Needed: the outer dirt seal for a drum that turns at 175 rpm about a fixed, flanged end cap. Heights are from the floor of the recess that holds it.

- The recess is 50 mm across. A cover with a 47.5 mm hole closes it at 5.39 mm and can hold the seal down.
- The fixed flange is 45 mm across. Its flat back lies at 4.5 mm, and end play moves it up to 0.3 mm nearer or farther.
- A bought oil seal, 35 mm across, lies 0.3 mm below the floor, round a 17 mm shaft.
- Grease pumped into the room between the two seals must escape outward, while hose water and dirt stay out.
- Mineral oil, grease and mild detergent touch it.
- 20,000 a year, replaceable only at the works.

Oil and grease call for NBR, and the ring is compression-moulded in a tool that parts at its back, away from the lip.

The outer band is 50.6 mm across, so it presses into the 50 mm recess. It stands 5.69 mm high, and the cover nips it by 0.3 mm. Band and cover together stop the seal turning in its seat.

The lip rises from a 1.3 mm back and leans outward to about 41 mm diameter, where it meets the flat of the flange. Grease from inside lifts it and flushes out, while water from outside pushes it shut.

Its free tip is at 5.2 mm, so it is bent by 0.7 mm. With 0.3 mm of end play either way the press stays between 0.4 and 1.0 mm. The back reaches in to 34 mm diameter and so overlaps the edge of the oil seal.

The model, in CadQuery:

```python
"""Lip seal. Drawn unloaded: the jacket nips it in the housing's recess, and the back of the cap's flange bends its lip.

z = 0 is the outside of the jacket (the cover), and z runs inward to the recess's floor at z = 6, so the lip points to -z.
A height above the floor is 6 - z.
"""

import cadquery as cq

JACKET_T = 0.61
RECESS_L = 6
RECESS_D = 50
LIP_PRESS, LIP_SEAL_FIT, LIP_SEAL_NIP = 0.7, 0.6, 0.3  # against the cap's flange, the recess and the jacket
OIL_SEAL = (17, 35, 7)
FLANGE_SUNK = 1.5

SEAL_R = OIL_SEAL[1] / 2

out, wall, top, lip = (RECESS_D + LIP_SEAL_FIT) / 2, 1.6, JACKET_T - LIP_SEAL_NIP, FLANGE_SUNK - LIP_PRESS
back = RECESS_L - 1.3

seal = (
    cq.Workplane("XZ")
    .polyline([
        (out - wall, top), (out, top), (out, RECESS_L), (SEAL_R - 0.5, RECESS_L), (SEAL_R - 0.5, back - 0.2),
        (SEAL_R + 2.5, lip), (SEAL_R + 3.4, lip), (SEAL_R + 0.8, back), (out - wall, back),
    ])
    .close()
    .revolve(360, (0, 0, 0), (0, 1, 0))
    # the two round edges at the back of the groove
    .edges(cq.selectors.BoxSelector((-1, -1, back - 0.1), (1, 1, back + 0.1)))
    .fillet(0.5)
)

result = seal
```
